An air cylinder tips a robot's tool plate through a link. Your part joins the piston rod to that link and takes the link's sideways push, so that the rod doesn't have to.

Heights are from the rod's end face at its lowest position. The rod has an M8 thread, 14 mm deep, in that face. Your part moves in an 18 mm bore in an anodised aluminium housing, from -50 to +40, and rises 31 mm with the rod. The link is bronze, 6 mm thick, with an eye 11 mm across, and hangs on a 5 x 16 mm steel dowel pin at height -29. The pin must stay fixed in your part while the link swings on it.

The cylinder pushes or pulls with up to 480 N; the link leans enough to push sideways with 56 N. Two strokes a shot, a million shots a year. 400 a year.

Nearly everything here is round and on one axis, so the crosshead is turned from C45, then cross-drilled, reamed, slotted and blackened.

The body is 17.94 mm across, 0.06 less than its bore, and 36 long. Twice its diameter in length keeps it from tipping under the 56 N. It stays inside the bore at both ends of its stroke.

On top is an M8 stud, 11 mm long, with a relief 6.2 mm across so that the shoulder seats on the rod. That neck carries 480 / 30.2 = 16 MPa.

The lower end has a slot 6.4 mm wide and 14 deep, which gives the link 0.4 mm of side play and clears its eye by 1.5 mm above. The cross hole is reamed to 4.98 mm, so the dowel is a press fit. The 16 mm pin ends about 1 mm inside the body on each side and can't score the bore.

CAD program (build123d, mm):

```python
"""Crosshead."""

import functools
import math
from build123d import *

RIGHT = (1, 0, 0)
FRONT = (0, -1, 0)
UP = (0, 0, 1)
DOWEL_FIT = 0.02  # an m6 pin's hole is reamed this much under its size where it is pressed in, and over where it slides
RAIL_15 = dict(w=15, h=15, waist=11, hole=4.5, head=7.5, sink=5.3)
BLOCK_15_FLANGED = dict(rail=RAIL_15, h=24, gap=4.3, w=47, body=30, flange=7, length=61.4, steel=39.4, pitch=(30, 38), hole=4.5, deep=7)
ARM_X = -92
STAGE_D = 40
STAGE_Y = -228
STAGE_FRONT = STAGE_Y - STAGE_D / 2
ARM_D = 32
ARM_Z = (447, 1285)
ARM_BACK = STAGE_FRONT - BLOCK_15_FLANGED["h"]
ARM_Y = ARM_BACK - ARM_D / 2
ADAPTER = (80, 48, 14)
WRIST_FLANGE = (70, 48, 14)
CYLINDER_L = 79
CYLINDER_STROKE = 35
ROD_OUT = 7
CYLINDER_TOP = ARM_Z[0] - ADAPTER[2] - WRIST_FLANGE[2]
HOUSING_TOP = CYLINDER_TOP - CYLINDER_L
GUIDE_D = 18
PIVOT_Y = -302
PIVOT_Z = 215
CRANK = (17, 14)  # the crank pin lies this far behind and below the pivot: these are its levers upright and face down
ROD_TRAVEL = sum(CRANK)
ROD_DOWN = (CYLINDER_STROKE + ROD_TRAVEL) / 2  # the piston stays 2 off both covers, so that the air presses the tool plate onto its stop bolts
LINK_L = 70
LINK_PIN = 5
LINK_SLOT = 6.4
PIN_SEAT = LINK_PIN - DOWEL_FIT  # the m6 pins are pressed in
CRANK_PIN = (PIVOT_Y + CRANK[0], PIVOT_Z - CRANK[1])
ROD_PIN = (ARM_Y, CRANK_PIN[1] + math.sqrt(LINK_L**2 - (ARM_Y - CRANK_PIN[0]) ** 2))
ROD_TIP = HOUSING_TOP - ROD_OUT - ROD_DOWN
CROSSHEAD_D, CROSSHEAD_L, CROSSHEAD_SLOT, STUD, STUD_RELIEF = GUIDE_D - 0.06, 36, 14, (8, 11), (6.2, 2.5)
LOW = (Align.CENTER, Align.CENTER, Align.MIN)
CUT = Mode.SUBTRACT


def about(middle, size):
    return middle - size / 2, middle + size / 2


def middle(span):
    return (span[0] + span[1]) / 2


def size(span):
    return abs(span[1] - span[0])


def facing(points, way):
    return [Plane(p, z_dir=way).location for p in points]


def block(x, y, z, mode=Mode.ADD):
    with Locations((middle(x), middle(y), middle(z))):
        Box(size(x), size(y), size(z), mode=mode)


def boss(points, way, d, length, mode=Mode.ADD):
    with Locations(*facing(points, way)):
        Cylinder(d / 2, length, align=LOW, mode=mode)


def bore(points, way, d, length):
    boss(points, way, d, length, CUT)


def profile(corners, mode=Mode.ADD):
    """A closed outline through (u, v) or (u, v, corner radius)."""
    ends = []
    for before, corner, after in zip(corners[-1:] + corners[:-1], corners, corners[1:] + corners[:1]):
        tip, radius = Vector(corner[:2]), corner[2] if len(corner) > 2 else 0
        a, b = (Vector(before[:2]) - tip).normalized(), (Vector(after[:2]) - tip).normalized()
        half = math.radians(a.get_angle(b)) / 2
        leg = radius / math.tan(half) if radius else 0
        ends.append((tip + a * leg, tip + (a + b).normalized() * (radius / math.sin(half) - radius) if radius else None, tip + b * leg))
    edges = []
    for (start, crest, end), (following, _, _) in zip(ends, ends[1:] + ends[:1]):
        if crest is not None:
            edges.append(Edge.make_three_point_arc(start, crest, end))
        if (following - end).length > 1e-6:
            edges.append(Edge.make_line(end, following))
    face = Face(Wire(edges))
    add(face if face.normal_at().Z > 0 else -face, mode=mode)


def piece(*origin):
    """A piece that is laid out in the robot's frame and then takes its own origin; .place puts it back."""

    def wrap(build):
        @functools.cache
        def make():
            shape = build().moved(Location(-Vector(origin)))
            with BuildPart() as own:
                add(shape)
            return own.part

        make.place = Location(origin)
        return make

    return wrap


@piece(ARM_X, ARM_Y, ROD_TIP)
def make_crosshead():
    r, end, neck, stud = CROSSHEAD_D / 2, ROD_TIP - CROSSHEAD_L, STUD_RELIEF[0] / 2, STUD[0] / 2
    relief, tip = ROD_TIP + STUD_RELIEF[1], ROD_TIP + STUD[1]
    with BuildPart() as head:
        with BuildSketch(Plane((ARM_X, ARM_Y, 0), RIGHT, FRONT)):
            profile([(0, end), (r - 0.5, end), (r, end + 0.5), (r, ROD_TIP - 0.5), (r - 0.5, ROD_TIP), (neck, ROD_TIP), (neck, relief), (stud, relief), (stud, tip - 0.8), (stud - 0.8, tip), (0, tip)])
        revolve(axis=Axis((ARM_X, ARM_Y, 0), UP))
        block(about(ARM_X, LINK_SLOT), about(ARM_Y, GUIDE_D), (end, end + CROSSHEAD_SLOT), CUT)
        bore([(ARM_X - GUIDE_D / 2, *ROD_PIN)], RIGHT, PIN_SEAT, GUIDE_D)
    return head.part


result = make_crosshead()
```
